The beam of a vacuum gripper reaches sideways from a robot's tool flange to a plate with suction cups. Its mass counts against a 10 kg payload.

Datum: the flange's axis, at the adapter's lower face.
- Adapter, above: a 31.5 mm spigot 3 mm high, a 4 mm dowel 25 mm out, and four M6 screws on a 50 mm circle, tightened from below.
- Cup plate, underneath: its top is 60 mm down and its centre 200 mm out. Four M6 screws sit ±18 mm along and ±17 mm across. Users want to move it inward in steps.
- Air manifold, 38 x 40 x 24 mm: centred 67 mm out, fixed under the beam's top by four M3 screws at ±9 and ±16 mm. Its hose fitting comes out upward; four 6 mm hoses leave it sideways, 64 and 78 mm out and 18 mm down.

Load is 98 N at 200 mm, in every attitude: a carton whose centre hangs 255 mm down. Yearly: 300.

A 60 mm square tube with a 3 mm wall fills the height between adapter and cup plate, resists twist, and shelters the manifold inside. In 6061-T6 it weighs 0.45 kg uncut, far more metal than 98 N needs.

Five triangular windows in each side take out about 0.13 kg and let the hoses through. The struts left between them are 5.1 mm wide; upright, each side carries 49 N of shear, so a strut sees about 4 MPa. With the beam on its side, the carton pulls 225 mm off the tube's axis and twists it with 22 N m. That puts 194 N of shear in each side and about 15 MPa in a strut, against a yield of some 240 MPa. The top has four more windows and ends in a notch. All corners have radii a cutter can leave. Both ends are mitred at 28°.

A 31.5 mm bore and a 4 mm reamed hole put the beam back in the same place each time. Two 12 mm holes in the bottom let a key reach the outer M6 screws; the mitre opens the way to the other two. Screw holes for the cup plate repeat every 36 mm, so it can be moved inward. Everything is milled from four sides, then anodised black.

CAD program (CadQuery, mm):

```python
"""Lattice beam. x runs outward from the flange's axis; z = 0 is the tube's mid-height, 30 below the adapter's lower face."""

import cadquery as cq
from math import cos, radians, sin, tan

PIN_D = 4
TOOL_RECESS_D = 31.5
TOOL_PCD = 50
CLEAR = {3: 3.4, 6: 6.6}
BEAM_W = 60
BEAM_WALL = 3
BEAM_CORNER = 1
BEAM_FROM = -20
BEAM_TO = 222
BEAM_MITRE = 28
SIDE_LATTICE, TOP_LATTICE, LATTICE_R = (39, 1, 39, 5, 62, 24.5, 28, 0, 224), (81, -1, 37.5, 4, 63, 25, 19, 84, 192), 4
PEEPHOLE, PEEPHOLE_R, PEEPHOLES = (14, 10, 6), 1.6, [(3, 16, 1), (6, 6, -1), (-1, -4, 1)]  # length and the heights of its ends; middles, and the way each narrows
NOTCH_X, NOTCH_R = 199, 2  # the top wall ends here, and the side walls run on as two prongs
BEAM_PIN_AT = (TOOL_PCD / 2, 0)
CUPS_X = 200
MANIFOLD_X = 67
INLET_X = MANIFOLD_X
MANIFOLD_SCREWS = [(INLET_X + x, y) for x in (-9, 9) for y in (-16, 16)]


def polar(r, angle):
    return (r * cos(radians(angle)), r * sin(radians(angle)))


def outline(points, radius):
    """A face whose corners are rounded."""
    return cq.Sketch().polygon([*points, points[0]]).vertices().fillet(radius)


TOOL_SCREWS = [polar(TOOL_PCD / 2, a) for a in (45, 135, 225, 315)]


def windows(first, way, pitch, count, width, base, tip, left, right):
    """Triangles that point to either side in turn; where the row is cut off, an end one keeps its inner side."""
    faces = []
    for k in range(count):
        middle, turn = first + k * pitch, way * (-1) ** k
        x0, x1, x2 = (min(max(middle + side * width / 2, left), right) for side in (-1, 0, 1))
        height = (base + tip) * (1 - 2 * abs(x1 - middle) / width)
        faces.append(outline([(x, turn * (y - base)) for x, y in ((x0, 0), (x2, 0), (x1, height))], LATTICE_R))
    return faces


def peepholes():
    """Three small windows in each side, under the tool flange."""
    length, tall, low = PEEPHOLE
    ends = ((-length, tall), (-length, -tall), (length, -low), (length, low))
    return [outline([(x + way * a / 2, z + b / 2) for a, b in ends], PEEPHOLE_R) for x, z, way in PEEPHOLES]


def beam_notch():
    half = BEAM_W / 2 - BEAM_WALL
    return outline([(NOTCH_X, -half), (BEAM_TO, -half), (BEAM_TO, half), (NOTCH_X, half)], NOTCH_R)


def box_tube(w, h, wall, corner):
    return (
        cq.Sketch()
        .rect(w, h)
        .vertices()
        .fillet(corner)
        .reset()
        .rect(w - 2 * wall, h - 2 * wall, mode="s")
    )


# square tube with both ends mitred
lean = BEAM_W * tan(radians(BEAM_MITRE))
mitred = (
    cq.Workplane("XZ")
    .polyline([
        (BEAM_FROM + lean, -BEAM_W),
        (BEAM_TO + lean, -BEAM_W),
        (BEAM_TO - lean, BEAM_W),
        (BEAM_FROM - lean, BEAM_W),
    ])
    .close()
    .extrude(BEAM_W, both=True)
)
beam = (
    cq.Workplane("YZ", origin=(BEAM_FROM - BEAM_W, 0, 0))
    .placeSketch(box_tube(BEAM_W, BEAM_W, BEAM_WALL, BEAM_CORNER))
    .extrude(BEAM_TO - BEAM_FROM + 2 * BEAM_W)
    .intersect(mitred)
)

# windows through both sides, then those of the top wall
side_cuts = (
    cq.Workplane("XZ", origin=(0, BEAM_W, 0))
    .placeSketch(*windows(*SIDE_LATTICE), *peepholes())
    .extrude(2 * BEAM_W)
)
top_cuts = cq.Workplane("XY").placeSketch(*windows(*TOP_LATTICE), beam_notch()).extrude(BEAM_W)
beam = beam.cut(side_cuts).cut(top_cuts)

# holes in the top wall
beam = (
    beam.copyWorkplane(cq.Workplane("XY", origin=(0, 0, BEAM_W / 2)))
    .pushPoints(TOOL_SCREWS)
    .hole(CLEAR[6], BEAM_WALL)
    .pushPoints([(INLET_X, 0)])
    .hole(14, BEAM_WALL)
    .pushPoints(MANIFOLD_SCREWS)
    .hole(CLEAR[3], BEAM_WALL)
    .pushPoints([(0, 0)])
    .hole(TOOL_RECESS_D, BEAM_WALL)
    .pushPoints([BEAM_PIN_AT])
    .hole(PIN_D, BEAM_WALL)
)

# holes in the bottom wall
beam = (
    beam.copyWorkplane(cq.Workplane("XY", origin=(0, 0, BEAM_WALL - BEAM_W / 2)))
    .pushPoints([(CUPS_X - 36 * k, 0) for k in range(5)])
    .hole(24, BEAM_WALL)
    .pushPoints([(CUPS_X + 18 - 36 * k, y) for k in (*range(6), 4.5) for y in (-17, 17)])
    .hole(CLEAR[6], BEAM_WALL)
    .pushPoints([p for p in TOOL_SCREWS if p[0] > 0])
    .hole(12, BEAM_WALL)
)

result = beam
```
